A quadcopter arm has two struts, and this is the lighter one, running straight in from the motor to the body. Its M3 root screw is 113 mm from the motor axis, between plates 8 mm apart; the opposite arm's root is in line, with its screw 28 mm further on. At the motor it meets an 8.5 mm wide main strut at 34.2°. That strut offers a recess 4 mm deep in its 8 mm, whose wall runs from 5.8 mm off its centre line, 22 mm out, to 3.7 mm off it by the motor axis. There the wall turns off square to that centre line, round a 3.2 mm corner. The recess's floor ends 18 mm from the axis on this strut's line. A 2 mm dowel stands 2.4 mm out of the recess, 14 mm from the axis on this strut's line. One M3 motor screw, on a 16 or 19 mm circle, passes 27.9° from that line, on the side away from the main strut. The strut carries 8.7 N of lift. Production is 6,000 a year.

With 8.7 N at 113 mm the strut is a light cantilever, so I rout it from 8 mm phenolic laminate at 6.5 mm wide. Where the bar meets the root block, 108 mm out, the stress is 8.7 × 108 / 69.3 = 14 MPa. The root block is 10 mm wide round a 3.2 mm hole. It stops 7.7 mm past the screw, which leaves 12.6 mm to the opposite arm's root.

The motor end thins to a 4 mm tongue that fills the main strut's recess with 0.15 mm of play at the wall. Even with the whole load at the motor axis, the tongue's 18 mm lever gives only about 9 MPa. The tongue's thickness is held to ±0.025 mm, since it decides whether the two struts lie flush.

The dowel hole is a slip fit at 2.05 mm, blind and 2.6 mm deep, with a lead-in. A short radial slot takes the motor screw on either circle, and that screw clamps the lap.

CAD program (FreeCAD, mm):

```python
"""Cross strut."""

import FreeCAD as App
import Part
from FreeCAD import Vector
from math import atan2, cos, degrees, radians, sin, sqrt, tan

m3_clear = 3.2
lead_in = 0.4
arm_t = 8
motor_x, motor_y = 92, 127
root_x, root_y = 28.5, 33.5  # the diagonals' root screws
rail_y = 14  # this strut's root screw, from the craft's centre line
diagonal_w, cross_w, root_r = 8.5, 6.5, 5
cross_root_y = 6.3
cross_l = motor_y - rail_y
spread = degrees(atan2(motor_x - root_x, motor_y - root_y))  # between the two struts of an arm
motor_circles = (16, 19)
lobe_l, lobe_r, lobe_taper, lobe_angle = 27.2, 2.9, 12, 45
bolt_r = motor_circles[1] / 2
ear_r = bolt_r * sin(radians(lobe_angle + spread / 2)) - diagonal_w / 2
crotch_r = 1.5
crotch = Vector(-(diagonal_w / 2 + cross_w / 2 / cos(radians(spread))) / tan(radians(spread)), -diagonal_w / 2, 0)
lap_l, lap_t, lap_play = 18, arm_t / 2, 0.15
lap_reach, lap_r = 3.7, 3.2  # the lap's inner corner lies so far beside the motor axis
dowel_at = 14
dowel_d = 2
dowel_deep = 2.6
dowel_slip = 2.05


def polar(r, angle):
    return Vector(r * cos(radians(angle)), r * sin(radians(angle)), 0)


def from_diagonal(x, y):
    """A point given with the diagonal along -x, as it lies with the cross strut along -x and turned over."""
    return polar(x, spread) + polar(y, spread - 90)


def meet(start, way, centre, r):
    """Where the line from start along the unit vector way first meets a circle."""
    to = centre - start
    along = to.dot(way)
    return start + way * (along - sqrt(r**2 - to.dot(to) + along**2))


def toward(start, end, distance):
    return start + (end - start).normalize() * distance


def profile(steps):
    """A face inside steps (end, centre): an arc round centre, or a line where that is None."""
    edges = []
    for i, (end, centre) in enumerate(steps):
        start = steps[i - 1][0]
        if centre is None:
            edges.append(Part.LineSegment(start, end).toShape())
        else:
            middle = toward(centre, (start + end) * 0.5, (end - centre).Length)
            edges.append(Part.Arc(start, middle, end).toShape())
    return Part.Face(Part.Wire(edges))


def root_steps():
    """The root end, from the strut's flank at -y round to the one at +y."""
    root_l = rail_y - cross_root_y + root_r
    corner_r, neck_r = 3.5, 2
    x1 = root_r - cross_l
    x0 = x1 - root_l
    y = root_r - corner_r
    shoulder = Vector(x1 - corner_r, y, 0)
    heel = Vector(x0 + corner_r, y, 0)
    neck = meet(Vector(0, cross_w / 2 + neck_r, 0), Vector(-1, 0, 0), shoulder, corner_r + neck_r)
    touch = toward(shoulder, neck, corner_r)
    return [
        (Vector(neck.x, -cross_w / 2, 0), None),
        (Vector(touch.x, -touch.y, 0), Vector(neck.x, -neck.y, 0)),
        (Vector(shoulder.x, -root_r, 0), Vector(shoulder.x, -y, 0)),
        (Vector(heel.x, -root_r, 0), None),
        (Vector(x0, -y, 0), Vector(heel.x, -y, 0)),
        (Vector(x0, y, 0), None),
        (Vector(heel.x, root_r, 0), heel),
        (Vector(shoulder.x, root_r, 0), None),
        (touch, shoulder),
        (Vector(neck.x, cross_w / 2, 0), neck),
    ]


def lap_steps():
    """The cross strut's side of the seam, which runs from the crotch along the diagonal's flank and round the ear."""
    ear = polar(bolt_r, 180 - lobe_angle + spread / 2)

    # Between the strut's flank and the ear
    web = meet(Vector(-cross_l, cross_w / 2 + crotch_r, 0), Vector(1, 0, 0), ear, ear_r + crotch_r)

    # Between the ear and the flank of the motor pad's lobe
    pad_r = 2.5
    lobe_at = lobe_angle + spread / 2
    apex = lobe_l + lobe_r / sin(radians(lobe_taper))
    flank = lobe_at - lobe_taper
    pad = meet(polar(apex, lobe_at) + polar(pad_r, flank + 90), polar(1, flank + 180), ear, ear_r + pad_r)

    # The lap's inner corner
    x0 = -lap_l - ear_r
    x1 = -bolt_r * cos(radians(lobe_at)) + ear_r - lap_play
    corner = from_diagonal(x1, -lap_reach - lap_play)
    along = (from_diagonal(x0, crotch.y - crotch_r - lap_play) - corner).normalize()
    down = from_diagonal(0, -1)
    half = along.getAngle(down) / 2
    r = lap_r - lap_play
    inner = corner + (along + down).normalize() * (r / sin(half))

    fork = from_diagonal(crotch.x - crotch_r / tan(radians(spread / 2)), crotch.y - crotch_r)
    return [
        (Vector(web.x, cross_w / 2, 0), None),
        (toward(ear, web, ear_r), web),
        (toward(ear, pad, ear_r), ear),
        (meet(corner, down, pad, pad_r), pad),
        (corner + down * (r / tan(half)), None),
        (corner + along * (r / tan(half)), inner),
        (meet(corner, along, fork, crotch_r), None),
        (Vector(fork.x, -cross_w / 2, 0), fork),
    ]


def motor_slot(angle, width=m3_clear):
    r0, r1, w = motor_circles[0] / 2, bolt_r, width / 2
    slot = Part.Face(Part.Wire([
        Part.LineSegment(Vector(r0, -w, 0), Vector(r1, -w, 0)).toShape(),
        Part.Arc(Vector(r1, -w, 0), Vector(r1 + w, 0, 0), Vector(r1, w, 0)).toShape(),
        Part.LineSegment(Vector(r1, w, 0), Vector(r0, w, 0)).toShape(),
        Part.Arc(Vector(r0, w, 0), Vector(r0 - w, 0, 0), Vector(r0, -w, 0)).toShape(),
    ]))
    slot.rotate(Vector(0, 0, 0), Vector(0, 0, 1), angle)
    return slot


def make_cross_strut():
    """Lies with its lap on top, and is turned over onto the diagonal. The motor axis is z, and the fibres run along x."""
    up = Vector(0, 0, arm_t)
    strut = profile(root_steps() + lap_steps()).extrude(up)
    lap_x = lap_l + lap_play
    strut = strut.cut(Part.makeBox(2 * lap_x, 2 * lap_l, arm_t, Vector(-lap_x, -lap_l, lap_t)))
    strut = strut.cut(motor_slot(180 - lobe_angle + spread / 2).extrude(up))
    sink_r = dowel_d / 2 + lead_in
    strut = strut.cut(Part.makeCylinder(dowel_slip / 2, dowel_deep, Vector(-dowel_at, 0, lap_t - dowel_deep)))
    strut = strut.cut(Part.makeCone(0, sink_r, sink_r, Vector(-dowel_at, 0, lap_t - sink_r)))
    strut = strut.cut(Part.makeCylinder(m3_clear / 2, arm_t, Vector(-cross_l, 0, 0)))
    return strut.removeSplitter()


result = make_cross_strut()
Part.show(result)
```
